A violin's chin rest is tightened by turning this part, which draws two M3 × 0.5 rods together: the upper one threaded right hand, the lower one left hand. Measured from the barrel's middle, the rod ends stand 3 mm above and below it when fitted, and both are threaded out to 16 mm. The body is close by. Its upper rim, from 13 mm above the middle upward, is 2.7 mm from the axis; the back's lip, from 15.5 mm below the middle downward, is only 1.7 mm away. Each barrel carries 70 N, acting 6.5 mm beside its axis, and must close the clamp by at least 2 mm. Players turn it with a thin pin; 600 are needed a year.

Opposite threads let one turn close the clamp by 1 mm while the rods stand still, so this is a turnbuckle. It is turned from C360 brass, which taps cleanly, and chrome plated.

The diameter is 4.6 mm. That leaves 0.4 mm beside the body's rim and 0.8 mm of wall outside the M3 threads. It is too thick to pass the back's lip, so the length is 28 mm, ending 1.5 mm above it.

Each rod is engaged over 11 mm. The threads run to 1.5 mm from the middle, so each rod can come in by another 1.5 mm, 3 mm in all.

A 1.5 mm cross hole in the middle takes the pin. It is also the weakest section: 70 × 6.5 = 455 N·mm with the hole in the worst direction gives about 100 MPa, and the direct pull adds 8 MPa. Half-hard brass bar carries that. Both ends are chamfered 0.4 mm.

CAD program (FreeCAD, mm):

```python
"""Clamp barrel."""

import FreeCAD as App
import Part
from FreeCAD import Vector

ROD_D = 3
ROD_PITCH = 0.5
BARREL_D = 4.6
BARREL_L = 28
KEY_HOLE = 1.5

rod_depth = BARREL_L / 2 - KEY_HOLE

barrel = Part.makeCylinder(BARREL_D / 2, BARREL_L, Vector(0, 0, -BARREL_L / 2))
rims = [e for e in barrel.Edges if isinstance(e.Curve, Part.Circle)]
barrel = barrel.makeChamfer(0.4, rims)

core = Part.makeCylinder((ROD_D - ROD_PITCH) / 2, BARREL_L, Vector(0, 0, -BARREL_L / 2))

# M3, right hand above and left hand below
upper_rod = Part.makeCylinder(ROD_D / 2, rod_depth, Vector(0, 0, BARREL_L / 2 - rod_depth))
lower_rod = Part.makeCylinder(ROD_D / 2, rod_depth, Vector(0, 0, -BARREL_L / 2))

barrel = barrel.cut(core).cut(upper_rod).cut(lower_rod)

key_hole = Part.makeCylinder(
    KEY_HOLE / 2, 2 * BARREL_D, Vector(0, -BARREL_D, 0), Vector(0, 1, 0)
)

result = barrel.cut(key_hole).removeSplitter()
Part.show(result)
```
